- Rear door of a small robot; also the rear stop for its three batteries.
- Datum: floor under the axle's middle; x rearward, y right, z up, in mm.
- Body: 270 wide; its sides end at x = 134.3 at most.
- Hinge: upright axis at x 135, y −135, knuckles from z 108 to 182; M3 points at x 145, z 134 and 174.
- Latch keeper, right side: M3 at x 149 and 156, z 126.
- Handle: M4 at y ±57, z 133.
- Left side, x 158: slide switch at z 160 (M3, 28.5 apart), 8 mm charge socket at z 120.
- Corner floors: M3 at x 145 and 174, z 75, both sides.
- Above: a housing, with a film under it down to z 187.5. Below: a caster needs a free radius of 62 about x 181, up to z 77.
- Batteries end at x 212, against a 4 mm cushion, and push with 72 N at 1 g. A separate welded brace stiffens the top edge.
- Yearly need: 400.

The door has to wrap round the tail and take a push of 72 N, so it is one strip of 1.6 mm 5052 aluminium with four upright bends. Two sides, two slanting facets and the tail face stiffen each other. It is laser-cut, folded, and powder-coated after the brace is welded in.

The strip runs from z 66 to 186, which leaves 1.5 mm under the housing's film when it swings. Its tail face is at x 217.5 outside, so the 4 mm cushion just meets the batteries. The sides begin 0.7 mm behind the hinge axis, and a notch on the left makes room for the knuckles.

The caster swings out past the tail face, so an arch 152 mm wide and up to z 100 is cut there. At that face the caster's sweep is only 102 mm wide. Hinge studs are pressed into 3 mm holes, so no screw heads show beside the hinge.

The model, in CadQuery:

```python
"""Door."""

import cadquery as cq

SHEET = 1.6                      # body sheet; every inside bend radius equals its sheet
HALF = 135                       # half the body's width
INSIDE = HALF - SHEET
FLOOR_Z = 66
TUB_REAR = 133
BAND_Z = 188
REAR_FLANGE_Z = (104, 230)
DOOR_TOP = BAND_Z - 2
TAIL_X, TAIL_HALF, TAIL_CORNER_X = 217.5, 102, 182.5
CASTER_ARCH_HALF, CASTER_ARCH_Z = 76, 100
DOOR_AXIS = (135, -HALF)
DOOR_SEAM = 0.7                  # each side of the axis
DOOR_HINGE_HOLES_Z = (134, 174)
HANDLE_Z = 133
HANDLE_HALF = 57
SWITCH_X, SWITCH_Z, SWITCH_HOLES, JACK_Z = 158, 160, 28.5, 120
LATCH_X = 122
LATCH_Z = 126
CLEAR = {3: 3.4, 4: 4.5}
BOTH = (-1, 1)


def prism(front, gap, radius):
    """The space within the door's path, moved in by the gap, with rounded bends."""
    path = [(front, -HALF), (TAIL_CORNER_X, -HALF), (TAIL_X, -TAIL_HALF)]
    path += [(x, -y) for x, y in reversed(path)]
    profile = cq.Workplane("XY", origin=(0, 0, FLOOR_Z)).polyline(path).close()
    if gap:
        profile = profile.offset2D(-gap)
    return profile.extrude(DOOR_TOP - FLOOR_Z).edges("|Z").edges("not <X").fillet(radius)


def punch(plane, origin, spots, d, depth=SHEET):
    """Round holes that are cut with the blank."""
    return cq.Workplane(plane, origin=origin).pushPoints(spots).circle(d / 2).extrude(depth)


DOOR_FRONT = DOOR_AXIS[0] + DOOR_SEAM
HINGE_SIDE = (0, -INSIDE, 0)
LATCH_SIDE = (0, HALF, 0)
TAIL = (TAIL_X - SHEET, 0, 0)

DOOR_STUDS = [(145, z) for z in DOOR_HINGE_HOLES_Z]
DOOR_FLOOR_SCREWS = [(x, 75) for x in (145, 174)]
HANDLE_SCREWS = [(s * HANDLE_HALF, HANDLE_Z) for s in BOTH]
KEEPER_SCREWS = [(LATCH_X + x, LATCH_Z) for x in (27, 34)]
SWITCH_SCREWS = [(SWITCH_X, SWITCH_Z + s * SWITCH_HOLES / 2) for s in BOTH]

door = prism(DOOR_FRONT, 0, 2 * SHEET).cut(prism(DOOR_FRONT - 10, SHEET, SHEET))

caster_arch = (
    cq.Workplane("YZ", origin=TAIL)
    .center(0, (FLOOR_Z - 5 + CASTER_ARCH_Z) / 2)
    .rect(2 * CASTER_ARCH_HALF, CASTER_ARCH_Z - FLOOR_Z + 5)
    .extrude(SHEET)
    .edges("|X")
    .fillet(2)
)
# room for the knuckle
knuckle = (
    cq.Workplane("XZ", origin=HINGE_SIDE)
    .moveTo(TUB_REAR, REAR_FLANGE_Z[0])
    .lineTo(DOOR_AXIS[0] + 2.5, REAR_FLANGE_Z[0])
    .lineTo(DOOR_AXIS[0] + 2.5, BAND_Z)
    .lineTo(TUB_REAR, BAND_Z)
    .close()
    .extrude(SHEET)
)
switch = (
    cq.Workplane("XZ", origin=HINGE_SIDE)
    .center(SWITCH_X, SWITCH_Z)
    .rect(6.6, 14)
    .extrude(SHEET)
    .edges("|Y")
    .fillet(0.5)
)

result = (
    door.cut(caster_arch)
    .cut(knuckle)
    .cut(switch)
    .cut(punch("XZ", HINGE_SIDE, [(SWITCH_X, JACK_Z)], 8.3))
    .cut(punch("XZ", HINGE_SIDE, SWITCH_SCREWS, CLEAR[3]))
    .cut(punch("XZ", LATCH_SIDE, DOOR_FLOOR_SCREWS, CLEAR[3], 2 * HALF))   # through both sides
    .cut(punch("XZ", LATCH_SIDE, KEEPER_SCREWS, CLEAR[3]))
    .cut(punch("YZ", TAIL, HANDLE_SCREWS, CLEAR[4]))
    .cut(punch("XZ", HINGE_SIDE, DOOR_STUDS, 3))
)
```
